- Swings one finger of a robot's gripper: a bronze worm sector in the middle drives it, and a link at each end carries the jaw.
- Datum: middle plane, both ways alike.
- Sector: 12 mm wide, centred, bore 16 H7 with a 5 mm keyway. It must not creep along the shaft.
- Bearings: 12 × 24 × 6 mm, from 19 to 25 mm each side. Only their inner rings, up to 15.8 mm diameter, may be touched.
- Links: 4 mm thick, from 27.5 to 31.5 mm each side, with 8.98 mm square holes. They must stand parallel and in line with the sector's keyway, and must be removable.
- Torque: 22.5 N m rated, 45 peak, shared by the two links.
- Grease inside, weather at the ends.
- Number: 40 a year.

All the finger's torque passes through a slim shaft, so I choose 42CrMo4, turned.

The sector goes on from one end over a 16.03 mm seat and stops against a 20 mm collar. The press fit carries much of the torque and a 5 × 12 mm key backs it up. Next to each bearing the shaft is 15.6 mm thick, so it bears on the inner ring only.

The bearing seats are 12 mm. Each end has a 9 mm square, a 0.02 mm press in its link. At peak, 22.5 N m on such a square gives 22,500 / (0.208 × 9³) = 148 MPa of shear, somewhat more with its corners turned to 12 mm and the thread inside.

The shaft stops 0.2 mm short of the link's outer face, so an M5 screw and washer in each end clamp the link against its step. Both squares are milled from the keyway as datum; otherwise the two links would fight each other.

The part in FreeCAD (millimetres):

```python
"""Sector shaft."""

import math
import FreeCAD as App
import Part
from FreeCAD import Vector

PITCH = {3: 0.5, 4: 0.7, 5: 0.8, 6: 1, 8: 1.25, 10: 1.5, 12: 1.75}
KEY_DEPTH = {4: (2.5, 1.8), 5: (3, 2.3), 6: (3.5, 2.8)}  # DIN 6885 keyways, in shaft and hub
EDGE = 0.5
LINK_T = 4
LINK_Z = 27.5
SECTOR_SHAFT = [(0, -31.3), (6, -31.3, EDGE), (6, -19), (7.8, -19), (7.8, -18), (10, -18), (10, -6), (8.015, -6), (8.015, 6), (7.8, 7), (7.8, 19), (6, 19), (6, 31.3, EDGE), (0, 31.3)]
SHAFT_SQUARE = 9


def chamfered(profile):
    """A turned profile (r, z), with a chamfer at each corner that has a third number."""
    points = []
    for k, (r, z, *size) in enumerate(profile):
        for other in (profile[k - 1], profile[(k + 1) % len(profile)]) if size else ():
            part = size[0] / math.dist((r, z), other[:2])
            points.append((r + (other[0] - r) * part, z + (other[1] - z) * part))
        if not size:
            points.append((r, z))
    return points


def turn(profile):
    points = [Vector(r, 0, z) for r, z in chamfered(profile)]
    face = Part.Face(Part.makePolygon(points + points[:1]))
    return face.revolve(Vector(0, 0, 0), Vector(0, 0, 1), 360)


def tap(shape, z, inward, d, depth):
    """Blind threads, drilled three pitches deeper."""
    core = round(d - PITCH[d], 1)
    start = Vector(0, 0, z)
    shape = shape.cut(Part.makeCylinder(d / 2, depth, start, inward))
    return shape.cut(Part.makeCylinder(core / 2, depth + 3 * PITCH[d], start, inward))


def key_seat(d, z, length, width):
    """A DIN 6885 A keyway on the +x side of a shaft."""
    x = d / 2 - KEY_DEPTH[width][0]
    r = width / 2
    h = length / 2 - r
    a, b = Vector(x, r, z - h), Vector(x, r, z + h)
    c, e = Vector(x, -r, z + h), Vector(x, -r, z - h)
    wire = Part.Wire([
        Part.LineSegment(a, b).toShape(),
        Part.Arc(b, Vector(x, 0, z + length / 2), c).toShape(),
        Part.LineSegment(c, e).toShape(),
        Part.Arc(e, Vector(x, 0, z - length / 2), a).toShape(),
    ])
    return Part.Face(wire).extrude(Vector(width, 0, 0))


def tapped_pin(profile, thread, depth):
    """A pin with a thread in each end."""
    pin = turn(profile)
    pin = tap(pin, max(p[1] for p in profile), Vector(0, 0, -1), thread, depth)
    return tap(pin, min(p[1] for p in profile), Vector(0, 0, 1), thread, depth)


shaft = tapped_pin(SECTOR_SHAFT, 5, 11)
shaft = shaft.cut(key_seat(16, 0, 12, 5))
for z in (LINK_Z, -LINK_Z - LINK_T):
    ring = Part.makeCylinder(8, LINK_T, Vector(0, 0, z))
    square = Part.makeBox(SHAFT_SQUARE, SHAFT_SQUARE, LINK_T, Vector(-SHAFT_SQUARE / 2, -SHAFT_SQUARE / 2, z))
    shaft = shaft.cut(ring.cut(square))

result = shaft.removeSplitter()
Part.show(result)
```
